Side wall of a watertight welded robot hull, used outdoors. Datum: middle of the lower edge, outer face; x along, z up.
- Floor and end walls are one 1.5 mm strip that butts on the inner face: 458 long outside, lower corners bevelled 36 × 45°, outer bend radius 3. Floor tabs, 12 long, at x ±70.
- Top at z 244.7, with a level gasket seat at least 20 wide; the end walls' own top flanges turn in 20.
- Axle housings: 50 mm spigots at x ±166.7, z 42, each with four M6 screws on the diagonals of a 64 circle.
- Weld nuts with 6.8 mm pilots at x ±47, z 137 and x ±212.3, z 177; each outer one carries 130 N in lifting.
- Shelf tabs, 12 × 3, at x 125 and 208, z 75.5; the shelf passes on 1,600 N.
- Lid bosses, 10 mm, through the top at x ±190, 14.5 in from the outer face.
- 300 a year; one piece serves both sides.

The wall must close the hull, locate its neighbours for welding and give the gasket a level seat. I cut it from 1.5 mm DC01, which welds and bends easily and matches the strip it joins. Laser cutting puts every hole and slot in one flat blank, and a single bend makes the top flange.

The outline follows the strip's outside, with 3 mm radii at the bevel's corners to match its bends. The flange turns in 28 mm, enough for the seat and the bosses, and its ends are mitred to leave about 0.3 mm to the end walls' flanges for the weld.

Tab slots are 12.2 mm long, so the sheets find their places without a fixture for each joint. Spigot holes are 50.3 mm and nut holes 7 mm. The cut edges are broken by 0.3 mm, since powder thins on a sharp edge; round holes stay square for nuts and seals.

The model, in FreeCAD:

```python
"""Hull side. Origin: the middle of the lower edge, on the outer face; z points into the hull."""

import FreeCAD as App
import Part
from FreeCAD import Vector
from math import atan2, cos, degrees, radians, sin, tan

clearance = {3: 3.4, 4: 4.5, 5: 5.5, 6: 6.6, 8: 9}  # ISO 273 medium
weld_nut_hole = {5: 7, 6: 7.5}
edge_break = 0.3  # brushed on the cut edges before coating
tyre_r = 126
chain_pitch = 9.525  # ISO 606 06B
wheelbase = 35 * chain_pitch
axle_y, axle_z = wheelbase / 2, tyre_r
hull_w, hull_l, hull_t, hull_r = 305, 458, 1.5, 1.5
floor_z, bevel = 84, 36
side_flange, end_flange, seam_gap = 28, 20, 0.2
doubler_up = 32
tab_l, tab_play, floor_tab_y = 12, 0.2, 70  # tabs locate the sheets for welding, and are welded shut
cover_t = 2
lid_z = 334
gasket_gap = 3.3
flange_z = lid_z - cover_t - gasket_gap
hull_h = flange_z - floor_z
rail_x = 138
lid_screw_ys = (-190, 190)
boss_d = 10
fender_dip_z, fender_end_z, fender_end_y = 224, 283, 243.5
fender_screws, fender_screw_drop = (45, 215), 14  # along each slope
fender_slope = degrees(atan2(fender_end_z - fender_dip_z, fender_end_y))
spigot_hole = 50.3
housing_pcd = 64
shelf_t = 3
shelf_z = axle_z + doubler_up + shelf_t
shelf_tab_ys = (-208, -125)


def ring_of(pcd):
    """Four places on a circle, on its diagonals."""
    return [(pcd / 2 * cos(radians(a)), pcd / 2 * sin(radians(a))) for a in range(45, 360, 90)]


def both_sides(half):
    """An outline that is symmetric about its y axis, from its right half."""
    return [*half, *[(-x, y) for x, y in reversed(half)]]


def setback(angle, t, r):
    """From the sharp outer corner of a fold to where its radius begins."""
    return (r + t) * tan(radians(abs(angle) / 2))


def outline_face(corners):
    """A flat face with these corners."""
    return Part.Face(Part.makePolygon([*corners, corners[0]]))


def break_edges(sheet, t):
    """Chamfers the cut edges of a folded sheet on both skins; round holes stay square for their nuts, seals and screws."""
    skins = []
    for face in sheet.Faces:
        u0, u1, v0, v1 = face.ParameterRange
        u, v = (u0 + u1) / 2, (v0 + v1) / 2
        if not sheet.isInside(face.valueAt(u, v) - face.normalAt(u, v) * (1.1 * t), 0.001, False):
            skins.append(face)
    rims = [edge for face in skins for edge in face.Edges]
    wedges = []
    for face in skins:
        for edge in face.Edges:
            if len(edge.Vertexes) < 2 or sum(edge.isSame(other) for other in rims) > 1:
                continue
            first, last = edge.FirstParameter, edge.LastParameter
            start = edge.valueAt(first)
            normal = face.normalAt(*face.Surface.parameter(start))
            across = edge.tangentAt(first).cross(normal)
            wedge = outline_face([start + way * edge_break for way in (normal, across, -normal, -across)])
            if isinstance(edge.Curve, Part.Circle):
                wedges.append(wedge.revolve(edge.Curve.Center, edge.Curve.Axis, degrees(last - first)))
            else:
                wedges.append(wedge.extrude(edge.valueAt(last) - start))
    return sheet.cut(wedges).removeSplitter()


corner = hull_t + hull_r + seam_gap
fender_screw_at = [(way * (s * cos(radians(fender_slope)) + fender_screw_drop * sin(radians(fender_slope))),
                    fender_dip_z + s * sin(radians(fender_slope)) - fender_screw_drop * cos(radians(fender_slope)))
                   for way in (-1, 1) for s in fender_screws]
brushed = True

square = setback(90, hull_t, hull_r)
wall, root = hull_h - square, hull_l / 2 - corner
axles = [(way * axle_y, axle_z - floor_z) for way in (-1, 1)]

outline = both_sides([(hull_l / 2 - bevel, 0), (hull_l / 2, bevel), (hull_l / 2, wall - seam_gap), (root, wall)])
side = outline_face([Vector(x, y, 0) for x, y in outline]).extrude(Vector(0, 0, hull_t))
lower_corners = [e for e in side.Edges if e.BoundBox.ZLength > hull_t / 2 and e.CenterOfMass.y < bevel + 1]
side = side.makeFillet(hull_t + hull_r, lower_corners)

# the fold along the upper edge, and its flange
fold = outline_face([Vector(-root, wall, 0), Vector(root, wall, 0), Vector(root, wall, hull_t), Vector(-root, wall, hull_t)])
fold = fold.revolve(Vector(0, wall, hull_t + hull_r), Vector(1, 0, 0), 90)
flange = both_sides([(root, square), (hull_l / 2 - end_flange - seam_gap, side_flange)])
flange = outline_face([Vector(x, hull_h, z) for x, z in flange]).extrude(Vector(0, -hull_t, 0))
side = side.fuse([fold, flange]).removeSplitter()

holes = []
for x, y in axles:
    holes.append(Part.makeCylinder(spigot_hole / 2, hull_t, Vector(x, y, 0)))
    for dx, dy in ring_of(housing_pcd):
        holes.append(Part.makeCylinder(clearance[6] / 2, hull_t, Vector(x + dx, y + dy, 0)))
for y, z in fender_screw_at:
    holes.append(Part.makeCylinder(weld_nut_hole[5] / 2, hull_t, Vector(y, z - floor_z, 0)))
tab_slot = tab_l + tab_play
for x in (-floor_tab_y, floor_tab_y):
    holes.append(Part.makeBox(tab_slot, 2 * hull_t, hull_t, Vector(x - tab_slot / 2, -hull_t, 0)))
for y in shelf_tab_ys:
    holes.append(Part.makeBox(tab_slot, shelf_t + tab_play, hull_t,
                              Vector(-y - tab_slot / 2, shelf_z - shelf_t - tab_play / 2 - floor_z, 0)))
for y in lid_screw_ys:
    holes.append(Part.makeCylinder((boss_d + 0.2) / 2, hull_t, Vector(y, hull_h, hull_w / 2 - rail_x), Vector(0, -1, 0)))
side = side.cut(holes)

if brushed:
    side = break_edges(side, hull_t)

result = side
Part.show(result)
```
